Two air cylinders tilt the beam of a stone-slab lifter. Each hangs at its upper end from a pair of lugs, on the pin to be designed.

- Lugs: 10 mm thick, 33 mm apart, with reamed 20 mm holes.
- Between them: the cylinder's eye, 32 mm wide, with a 20 mm bronze bush.
- Load: 3.9 kN when the cylinder pushes (5 bar on a 100 mm bore), 3.7 kN when it pulls.
- The cylinder swings by 7° at each tilt.
- Rolled plate, welding and paint change the width over the lugs by about 1 mm either way. The pin must suit them all without rattling endways.
- It goes in from the lifter's outer side and must come out again to change a cylinder.
- On the inner side there are 40 mm from the lug to the lifter's middle, where the other pin's half begins.
- Water and slurry reach the joint.
- 300 pins a year.

The lugs and the bush set the diameter. I turn the shank to 19.94 mm, which leaves room for an 8 µm zinc coat and still slides in by hand.

Strength is ample in C45. Each lug carries 1.96 kN, and with the eye's load spread over its width the pin's middle sees 1.96 kN x 13.5 mm = 26.5 N m, or 34 MPa.

A head of 28 x 4 mm stops the pin on the outer lug. At the other end a circlip holds it, so it comes out without force. The groove begins 57.5 mm under the head: 53 mm over the lugs, a 3 mm washer and 1.5 mm of shims. The shims are chosen at assembly to take up the spread in the lugs' width. The groove is 19 mm in diameter and 1.3 mm wide, and lies outside the lugs, where the pin does not bend.

Nearly 4 mm of shank beyond the groove backs the circlip, and a 1.5 mm chamfer guides the pin through the three bores.

The part in CadQuery (millimetres):

```python
"""Head pin."""

import cadquery as cq

LUG_T = 10
LUG_GAP = 33
PIN_D = 20
PIN_PLAY, PIN_HEAD_D, PIN_HEAD_H = 0.06, 28, 4
SHIM_T = 1.5  # 0.5 to 2.5 is chosen to suit rolled plate, welding, coat and washer
CLIP_D, CLIP_T, CLIP_GROOVE = 19, 1.2, 1.3  # DIN 471
HEAD_GRIP = LUG_GAP + 2 * LUG_T
WASHERS = {4: (4.3, 9, 0.8), 8: (8.4, 16, 1.6), 20: (21, 37, 3)}  # ISO 7089: bore, outside, thickness
WASHER_T = {m: sizes[2] for m, sizes in WASHERS.items()}

grip = HEAD_GRIP

r, clip = (PIN_D - PIN_PLAY) / 2, -grip - WASHER_T[20] - SHIM_T
end = clip - CLIP_T - 4

groove = (
    cq.Workplane("XY", origin=(0, 0, clip))
    .circle(PIN_HEAD_D / 2)
    .circle(CLIP_D / 2)
    .extrude(-CLIP_GROOVE)
)

result = (
    cq.Workplane("XZ")
    .polyline([
        (0, PIN_HEAD_H),
        (0, end),
        (r - 1.5, end),
        (r, end + 1.5),
        (r, 0),
        (PIN_HEAD_D / 2, 0),
        (PIN_HEAD_D / 2, PIN_HEAD_H - 1),
        (PIN_HEAD_D / 2 - 1, PIN_HEAD_H),
    ])
    .close()
    .revolve(360, (0, 0, 0), (0, 1, 0))
    .cut(groove)
)
```
